A chain is tightened by sliding its motor's pad along a steel plate. Two bolts pull the pad; this part is what they pull against.
- Datum: the plate's face, midway between the bolts.
- Two M10 bolts run parallel to the plate, 80 mm apart, their axes 10 mm above it.
- The pad's edge is 13 mm away. It comes up to 7.5 mm closer as the chain wears, and a 5 mm lock nut on each bolt needs its place in between.
- The chain pulls the pad away with up to 9.8 kN, and the bolts must hold it without help from friction. Its taut side runs 61 mm from the middle, on one side or the other as the motor turns.
- Splashed with mud.
- One per machine, 50 a year.

The chain pulls outside the bolts, so the nearer one bears 9.8 kN × (61 + 40) / 80 = 12.4 kN, and the other pushes back with 2.6 kN. The nearer one pulls 10 mm above the plate, so its half of the lug is bent at the foot by 12.4 kN × 10 mm = 124 N m. A bar 52 mm long and 12 mm thick has a modulus of 52 × 12² / 6 = 1,248 mm³ there, which gives 99 MPa. S235 is ample, and it welds well to the plate.

It is laser-cut, 24 mm high, with two 11 mm holes. These lie 10 mm from the welded edge, so the bolts' heads just clear the plate, and 14 mm from the free edge, so the heads bear fully. With the pad at its closest, 5.5 mm remain for the lock nuts. The two free corners are rounded to 5 mm; the welded edge stays straight.

The corners of the heads and lock nuts pass 0.8 mm from the plate, and a fillet along a square foot would foul them. Both long edges of the foot therefore have a 3 mm bevel, which is welded full and dressed flush beside the heads and nuts. Each weld then bears 124 N m / 9 mm / (52 mm × 3 mm) = 88 MPa from the bending and 12.4 kN / (2 × 52 mm × 3 mm) = 40 MPa in shear, together √(88² + 3 × 40²) = 112 MPa, under half of the 235 MPa at which S235 yields. One of the plate's M6 threads lies under a bolt's head, less than 1 mm from the lug, so the plate's designer is asked to have it drilled and tapped after the welding.

The part in OpenSCAD (millimetres):

```openscad
// Draw lug. Welded on the motor plate above the pad; each draw bolt is locked to it by a nut.
// The origin lies midway between the bolts' axes, on the face toward the pad; z points away from the pad, and the plate's face is at y = 10.

$fn = 96;
eps = 0.01;

SIDES = [-1, 1];
CLEAR = 11;  // clearance hole for M10, ISO 273 medium
DRAW_LUG_SIZE = [104, 24, 12];
DRAW_BOLTS = 80;
FOOT_BEVEL = 3;  // for flush welds: a fillet would foul the bolts' heads and lock nuts
MOTOR_PAD_T = 20;
CORNER_R = 5;

length = DRAW_LUG_SIZE[0];
high = DRAW_LUG_SIZE[1];
t = DRAW_LUG_SIZE[2];
plate_y = MOTOR_PAD_T / 2;

// Square corners on the plate, round ones away from it.
module outline() {
    hull() {
        translate([-length / 2, 0])
            square([length, plate_y]);
        for (k = SIDES)
            translate([k * (length / 2 - CORNER_R), plate_y - high + CORNER_R])
                circle(r = CORNER_R);
    }
}

module lug() {
    difference() {
        linear_extrude(height = t)
            difference() {
                outline();
                for (k = SIDES)
                    translate([k * DRAW_BOLTS / 2, 0])
                        circle(d = CLEAR);
            }

        // both long edges on the plate
        for (z = [0, t])
            translate([0, plate_y, z])
                rotate([45, 0, 0])
                    cube([length + 2 * eps, FOOT_BEVEL * sqrt(2), FOOT_BEVEL * sqrt(2)], center = true);
    }
}

lug();
```
